Hidden in a tool pocket, this stud pulls the pocket down on a steel plate. Heights count from the plate's front face, along the screw's axis. The stud stands in a blind bore 18 mm in diameter and 16.2 mm deep, open toward the plate. An M6 screw comes through the plate, its tip at 7 mm, and pulls with about 4 kN at 5 N·m; it is undone some 50 times. A key 8 mm wide and 4 mm thick crosses the bore between 9 and 13 mm and takes the pull. It is slid in from the side with the stud lifted, and its top has a round recess 18 mm wide and 0.5 mm deep that the drawn stud should sink into. All the pull must reach the key, none the plate. One per pocket makes 600 a year.

To pull on the key, the stud must never touch the plate. I make it 15 mm long, and its roof meets the recess at 12.5 mm while its foot is still 0.5 mm up. That leaves 0.7 mm of lift above it, enough for the key to pass before it is drawn into the recess.

The slot is 6 mm high and 14.5 mm long with round ends, milled straight through with one cutter; its straight part, 8.5 mm, takes the key. Below it are 6 mm of M6 thread in steel, which stands repeated undoing.

At 17.8 mm diameter the two webs beside the slot total 23 mm², so 4,000 / 23 = 174 MPa. The 3 mm roof is worse off: taken as a beam between the webs it bends at about 440 MPa. That calls for 42CrMo4 in its heat-treated state. The stud is turned, tapped and parted off in one set-up, then slotted and blackened.

The model, in OpenSCAD:

```openscad
// Draw stud. Its foot lies on z = 0, which is 0.5 mm above the plate's front face once the stud is drawn.

$fn = 96;

WING_H = 10;
CHANNEL_DEPTH = 1;
KEY_T = 4;
KEY_SADDLE = 0.5;  // the stud is drawn into it and locks the key lengthwise
KEY_Z = WING_H - CHANNEL_DEPTH;
STUD_D = 17.8;
STUD_GAP = 0.5;  // stays clear of the plate, so that the screw pulls on the key
STUD_H = 15;
STUD_CHAMFER = 0.5;
STUD_SLOT_H = 6;
STUD_SLOT_L = 14.5;
STUD_SLOT_Z = KEY_Z + KEY_T - KEY_SADDLE - STUD_SLOT_H / 2 - STUD_GAP;
DRAW_D = 6;
eps = 0.01;

module slot(length, height) {
    hull()
        for (side = [-1, 1])
            translate([side * (length - height) / 2, 0])
                circle(d = height);
}

module stud() {
    difference() {
        rotate_extrude()
            polygon([
                [0, 0],
                [STUD_D / 2 - STUD_CHAMFER, 0],
                [STUD_D / 2, STUD_CHAMFER],
                [STUD_D / 2, STUD_H],
                [0, STUD_H]
            ]);
        translate([0, 0, STUD_SLOT_Z])
            rotate([90, 0, 90])
                linear_extrude(2 * STUD_D, center = true)
                    slot(STUD_SLOT_L, STUD_SLOT_H);
        translate([0, 0, -eps])
            cylinder(d = DRAW_D, h = STUD_SLOT_Z + eps);  // M6
    }
}

stud();
```
